- Seat for the removable cap of an arm port in a glove cabinet. Three ports a cabinet, 240 rings a year. An arm needs at least 150 mm clear.
- Datum: port axis and the pane's inner face, in mm. The ring lies on that face, round a 198 hole. Eight M4 countersunk screws on a 228 circle, the first at 22.5°, run through ring and pane into blind threads in an outer ring, which seals on the pane with an O-ring on either side of the screws. The joint must be gas-tight.
- The cap closes from the chamber side: disc 216 across, spigot 175, sponge seal 3 wide on a 207 circle, pressed with about 45 N.
- The cap's ABS bar, 190 long and 44 wide, passes through upright. A quarter turn then locks it on the pane side, within the 198 hole. It must stop at both ends of the turn.
- An M6 elbow at the bottom empties and refills the sleeve outside while the cap is shut.
- Damp, 37 °C; wiped with detergent or dilute bleach.

The bar rubs on this ring at every locking, so it is acetal, on which ABS slides well. Dilute bleach attacks acetal in time, which has to be tested. It is milled from plate, as 240 a year don't pay for a mould.

The throat is 176 mm across. Against the pane's 198 mm hole that leaves a lip, and the bar's ends reach 7 mm over it. Two notches, 47 mm wide and 96.5 in radius, let the bar through with 1.5 mm to spare. Two arcs, 4 mm high on the lip, stop the bar when locked and again when it is over the notches.

The hose drilling runs from the edge into the lower notch. That notch lies inside the cap's seal, so it stays open to the sleeve while the cap is shut. A flat on the rim gives the elbow's sealing ring a face. At 15 mm thick the ring holds this drilling and an O-ring groove above it. A 3 mm chamfer guides the spigot in.

The model, in build123d:

```python
"""Seat ring. z = 0 is its chamber face, the pane's inner face lies at z = 15, and -y is the bottom."""

from math import cos, radians, sin
from build123d import *

M4_FREE = 4.5
M4_SINK = 9
SEAT_R, SEAT_T, THROAT_R, NOTCH_R, NOTCH_W = 122, 15, 88, 96.5, 47
STOP_R = 98
STOP_H = 4
LEAD_IN, SEAT_FLAT, SLEEVE_PORT_Z = 3, 121, 7
ORING_R = 104.5
ORING_GROOVE = (4, 2.4)
RING_SCREWS = [(114 * cos(radians(a + 22.5)), 114 * sin(radians(a + 22.5))) for a in range(0, 360, 45)]
BAR_W = 44
TAP_DEPTH, DRILL_DEPTH = 11.5, 14  # defaults for M4, not used in this ring
PORT_THREAD = 7.5
DOWN = Rot(180, 0, 0)
FORE = Rot(90, 0, 0)
CUT = Mode.SUBTRACT
SLEEVE_PORT = Pos(0, -SEAT_FLAT, SLEEVE_PORT_Z) * FORE


def span(x0, x1, y0, y1, radius=0, mode=Mode.ADD):
    with Locations(((x0 + x1) / 2, (y0 + y1) / 2)):
        if radius:
            RectangleRounded(x1 - x0, y1 - y0, radius, mode=mode)
        else:
            Rectangle(x1 - x0, y1 - y0, mode=mode)


def peg(d, z0, z1, at=((0, 0),), mode=Mode.ADD):
    with Locations(*[(x, y, (z0 + z1) / 2) for x, y in at]):
        Cylinder(d / 2, z1 - z0, mode=mode)


def blind_threads(mouths, d=4, core=3.3, thread=TAP_DEPTH, depth=DRILL_DEPTH):
    """Tapped holes that run along -z of each mouth."""
    with Locations(*mouths):
        peg(d, -thread, 0, mode=CUT)
        peg(core, -depth, 0, mode=CUT)


def oring_groove(radius):
    with BuildSketch() as groove:
        Circle(radius + ORING_GROOVE[0] / 2)
        Circle(radius - ORING_GROOVE[0] / 2, mode=CUT)
    return groove.sketch


def throat_outline():
    """The arm's way, with two notches that the bar's ends pass."""
    with BuildSketch() as throat:
        Circle(NOTCH_R)
        Rectangle(NOTCH_W, 2 * NOTCH_R + 2, mode=Mode.INTERSECT)
        Circle(THROAT_R)
        fillet(throat.vertices().filter_by(lambda v: abs(v.X) < NOTCH_W), 4.5)
    return throat.sketch


def bar_stops():
    """Two arcs on the lip: the bar meets one end of each when locked, and the other over the notches."""
    with BuildSketch() as stops:
        span(NOTCH_W / 2, SEAT_R, -SEAT_R, -BAR_W / 2)
        span(-SEAT_R, -NOTCH_W / 2, BAR_W / 2, SEAT_R)
        Circle(STOP_R, mode=Mode.INTERSECT)
        Circle(THROAT_R - 1, mode=CUT)
    return stops.sketch


with BuildPart() as seat:
    with BuildSketch():
        Circle(SEAT_R)
        span(-SEAT_R, SEAT_R, -2 * SEAT_R, -SEAT_FLAT, mode=CUT)
    extrude(amount=SEAT_T)
    extrude(bar_stops(), SEAT_T + STOP_H)
    extrude(throat_outline(), SEAT_T + STOP_H, mode=CUT)
    chamfer(seat.faces().sort_by(Axis.Z)[0].inner_wires()[0].edges(), LEAD_IN)
    extrude(Pos(0, 0, SEAT_T) * oring_groove(ORING_R), -ORING_GROOVE[1], mode=CUT)
    blind_threads([SLEEVE_PORT], 6, 5, PORT_THREAD, SEAT_FLAT - THROAT_R)  # the sleeve is emptied and refilled through the lower notch
    with Locations(*[Pos(*p) * DOWN for p in RING_SCREWS]):
        CounterSinkHole(M4_FREE / 2, M4_SINK / 2, counter_sink_angle=90)

result = seat.part
```
